In our battery cabinet the rows are made for seven blocks, each 65 thick, but the two top rows hold six. Something has to take up the seventh place, at the rear.

It sits on the front face of a bulkhead of 1.5 mm galvanised sheet; call that face zero. Its own front must lie 65 ahead and carry a glued foam pad, 60 wide and 80 high, on a flat. The pad's centre is 50 from the cabinet's middle and 70 above the row's floor. The space there is 94 wide and 151 high.

The foam presses with about 20 N, and a 10 degree tilt adds 24 N from the row. It stays in for the life of the cabinet, indoors. Two a cabinet, 4,000 a year.

With only some 45 N to carry, this piece is about reach, not strength. A hat section in 1.5 mm DX51D stands 65 off the bulkhead with nothing but four bends. It matches the bulkhead's sheet, so the two spot-weld together and neither needs coating.

The pad sets the crown. Bends with a 1.5 inside radius have 3 outside, so a crown 86 high over its walls leaves exactly 80 flat. The piece is 60 wide, like the pad.

Two feet, measuring 16 from the walls' inner faces, give room for the welds. They bring the height to 115, well inside the 151 available.

The outline is a plain rectangle without holes, so a laser blank and a press brake do the job. The feet are bent first, then the walls.

The part in build123d (millimetres):

```python
"""Row spacer. Spot-welded to the bulkhead: stands in for the seventh block of a top row"""

from build123d import *

X = Vector(1, 0, 0)
Z = Vector(0, 0, 1)
FRAME = 1.5
BLOCK_W = 65
WELD_FOOT = 16
END_PAD = (60, 80)


def folded(plane, path, t, radii=None):
    """The section of a folded sheet. The path follows one face; the metal lies to its left. radii: inside, one a bend."""
    near = [Vector(p) for p in path]
    ways = [(b - a).normalized() for a, b in zip(near, near[1:])]
    pairs = list(zip(ways[:1] + ways, ways + ways[-1:]))
    far = [p + Z.cross(a + b) * (t / (1 + a.dot(b))) for p, (a, b) in zip(near, pairs)]
    with BuildSketch(plane) as section:
        Polygon(*near, *reversed(far), align=None)
        for p, q, (a, b), radius in zip(near[1:-1], far[1:], pairs[1:], radii or [t] * len(near)):
            outside, inside = (p, q) if a.cross(b).Z > 0 else (q, p)
            fillet(section.vertices().sort_by_distance(inside)[0], radius)
            fillet(section.vertices().sort_by_distance(outside)[0], radius + t)
    return section.sketch


def hat(plane, width, rise, foot, t):
    """A hat section whose feet lie on the plane's x axis; width and rise are inside sizes."""
    w = width / 2
    return folded(plane, [(-w - foot, 0), (-w, 0), (-w, rise), (w, rise), (w, 0), (w + foot, 0)], t)


with BuildPart() as spacer:
    extrude(hat(Plane((0, 0, 0), x_dir=Z, z_dir=X), END_PAD[1] + 2 * FRAME, BLOCK_W - FRAME, WELD_FOOT, FRAME), END_PAD[0] / 2, both=True)

result = spacer.part
```
